Inside a narrow crawler body a gearmotor has to be fixed to a bearing bracket, and this piece goes between them. 48 a year; dry, 4.2 N m of reaction torque.

Datum: the motor's shaft, with x toward the farther wall, y up, and z from the gearbox's face toward the bracket.

The gearbox is 32 across. It has a 19 mm pilot, 2 high, and four M3 threads on a 26 circle at 45°. The bracket's face is at z 3. It takes three M3 cap screws on a 19.5 radius at 0°, 110° and 220°, put in from the motor's side.

In the bracket's 24 mm bore lies a ball bearing whose outer ring ends at z 4 and must be held in. Nothing may touch its inner ring, 17.9 across, which turns.

Walls stand at x −19.5 and 23.5, the floor at y −17, a tray at y 27.

The gearbox's screws must enter from the bracket's side, where the bracket blocks them once assembled. So the motor is first screwed to this plate, and then the plate to the bracket from behind.

The plate is 3 mm of 6061, milled in small lots. A spigot, 23.97 across and 1 high, enters the bracket's bore. It centres the motor and presses on the bearing's outer ring. Inside it a 21.5 mm recess starts at z 2 and keeps clear of the inner ring. The 19 mm bore below takes the pilot over its full height.

The four gearbox screws are countersunk level with the plate, since the bracket's face lies on them. Their sinks notch the spigot, but more than half of its ring remains to hold the bearing.

The outline is a plain rectangle of 41.5 × 38 with 3 mm corners, set off centre to follow the walls and cover all three outer screws.

The model, in FreeCAD:

```python
"""Motor flange. z = 0 takes the gearbox's face: pilot 19, four M3 on a 26 circle. The spigot enters the bracket and holds the ball bearing in."""

from math import cos, radians, sin
import FreeCAD as App
import Part
from FreeCAD import Vector

SLIP = 0.03
BEARING_D = 24
LIP_D = 21.5  # recess in the spigot, which so touches the bearing's outer ring only
BOSS_D = 19
BOSS_L = 2
MOTOR_CIRCLE = 26
MOUNT_T, MOUNT_SPIGOT, MOUNT_SCREW_R, MOUNT_SCREW_ANGLES = 3, 1, 19.5, (0, 110, 220)  # the flange between gearbox and bracket
MOUNT_FROM, MOUNT_TO, MOUNT_R = (-18.5, -16), (23, 22), 3
CLEAR = {2: 2.4, 3: 3.4, 4: 4.5, 5: 5.5}
SINK = {3: 6.9, 5: 11.4}


def polar(r, angle):
    return r * cos(radians(angle)), r * sin(radians(angle))


MOTOR_HOLES = [polar(MOTOR_CIRCLE / 2, 45 + 90 * k) for k in range(4)]
MOUNT_SCREWS = [polar(MOUNT_SCREW_R, a) for a in MOUNT_SCREW_ANGLES]


def mount_plate():
    length, width = [b - a for a, b in zip(MOUNT_FROM, MOUNT_TO)]
    plate = Part.makeBox(length, width, MOUNT_T, Vector(*MOUNT_FROM, 0))
    corners = [e for e in plate.Edges if e.BoundBox.ZLength > MOUNT_T / 2]
    return plate.makeFillet(MOUNT_R, corners)


top = MOUNT_T + MOUNT_SPIGOT
flange = mount_plate().fuse(Part.makeCylinder((BEARING_D - SLIP) / 2, top)).removeSplitter()

cuts = [
    Part.makeCylinder(BOSS_D / 2, top + 2, Vector(0, 0, -1)),
    Part.makeCylinder(LIP_D / 2, MOUNT_T, Vector(0, 0, BOSS_L)),
]
sink_r = SINK[3] / 2 + MOUNT_SPIGOT
for u, v in MOTOR_HOLES:
    # 90 degree countersink: as deep as its radius
    cuts.append(Part.makeCone(sink_r, 0, sink_r, Vector(u, v, top), Vector(0, 0, -1)))
for u, v in MOTOR_HOLES + MOUNT_SCREWS:
    cuts.append(Part.makeCylinder(CLEAR[3] / 2, top + 2, Vector(u, v, -1)))

for tool in cuts:
    flange = flange.cut(tool)

result = flange.removeSplitter()
Part.show(result)
```
